- Two a year, one in each camera section, in the light baffle of a star camera.
- Job: catch stray light that grazes the walls of a four-sided horn, without cutting into the picture.
- Datum: the camera's line of sight. At the vane's rear face the horn measures 313.1 x 263.8 mm inside. Forward of it the walls open by 12.5 degrees on each side across the width and 8 degrees across the height.
- The horn's folded corners have a 2 mm inside radius.
- The vane is welded to the horn's walls, which are 2 mm 5052-H32, anodised black inside.
- The camera's light fills 272 x 220 mm here, with corners rounded about 60 mm.
- It carries only its own weight, in air and in vacuum.

A stray-light stop needs a thin edge, because a thick one becomes a reflecting wall of its own. The vane is therefore a flat frame, laser-cut from 1 mm 5052-H32 and anodised black.

Its outline is 313.1 x 263.8 mm, the horn's inside at the rear face. The horn widens forward, so the vane goes in from the mouth and stops at its station by itself. Tack welds to the walls then keep it from sliding forward. Anodising spoils a weld, so it is ground off both vane and wall at each tack first. The bare spots are painted matt black afterwards, with a low-outgassing paint, because vapour in vacuum would settle on the lens. Corners of 3 mm radius clear the 2 mm bends.

The opening is 273.2 x 223.8 mm with 12 mm corners. It clears the light by 0.6 mm at each side and 1.9 mm above and below, and leaves a frame 20 mm wide to shade the wall behind it.

The model, in build123d:

```python
"""Baffle vane A. z runs forward along the line of sight from the middle of the camera's image; the rear face lies at z = 600."""

import math
from build123d import *

def cos(angle):
    return math.cos(math.radians(angle))


def tan(angle):
    return math.tan(math.radians(angle))


def outline(points, radius=0, cove=0):
    """Radius rounds all corners; cove only the hollow ones, where a cutter leaves its own."""
    points = [Vector(p) for p in points]
    turns = [(b - a).cross(c - b).Z for a, b, c in zip(points[-1:] + points, points, points[1:] + points[:1])]
    hollow = [p for p, turn in zip(points, turns) if turn * sum(a.cross(b).Z for a, b in zip(points[-1:] + points, points)) < 0]
    with BuildSketch() as sketch:
        with BuildLine():
            Polyline(*points, close=True)
        make_face()
        if radius or cove:
            fillet([v for v in sketch.vertices() if radius or Vector(v) in hollow], radius or cove)
    face = sketch.sketch.face()
    return face if face.normal_at().Z > 0 else -face


def slab(points, thickness, plane=Plane.XY, radius=0, mode=Mode.ADD, cove=0):
    extrude(plane * outline(points, radius, cove), amount=thickness, dir=plane.z_dir, mode=mode)


def oblong(x0, x1, y0, y1):
    return [(x0, y0), (x1, y0), (x1, y1), (x0, y1)]


def inset(points, by):
    """The polygon moved inward: by one distance, or by one for each edge."""
    points = [Vector(p) for p in points]
    count = len(points)
    by = by if isinstance(by, list) else [by] * count
    normal = sum((points[k - 1].cross(points[k]) for k in range(count)), Vector()).normalized()
    inward = [normal.cross(points[(k + 1) % count] - points[k]).normalized() for k in range(count)]
    moved = []
    for k, point in enumerate(points):
        a, b = inward[k - 1], inward[k]
        c = a.dot(b)
        moved.append(point + (a * (by[k - 1] - c * by[k]) + b * (by[k] - c * by[k - 1])) / (1 - c * c))
    return moved


SKIN = 2
THROAT_Z = 444
THROAT_HALF = (124, 112)
FIELD_HALF = (12.5, 8)
HORN_LIP = 22
VANE_STATIONS, VANE_T = (600, 780, 960), 1


def horn_corner(i, j, z, more=0):
    return Vector(*[way * (half + more + (z - THROAT_Z) * tan(angle)) for way, half, angle in zip((i, j), THROAT_HALF, FIELD_HALF)], z)


def horn_section(z):
    corner = horn_corner(1, 1, z)
    return oblong(-corner.X, corner.X, -corner.Y, corner.Y)


k = 0

z = VANE_STATIONS[k]
with BuildPart() as vane:
    slab(inset(horn_section(z), [SKIN / cos(angle) for angle in FIELD_HALF[::-1]] * 2), VANE_T, Plane.XY.offset(z), 3)
    slab(inset(horn_section(z), HORN_LIP), VANE_T, Plane.XY.offset(z), 12, Mode.SUBTRACT)

result = vane.part
```
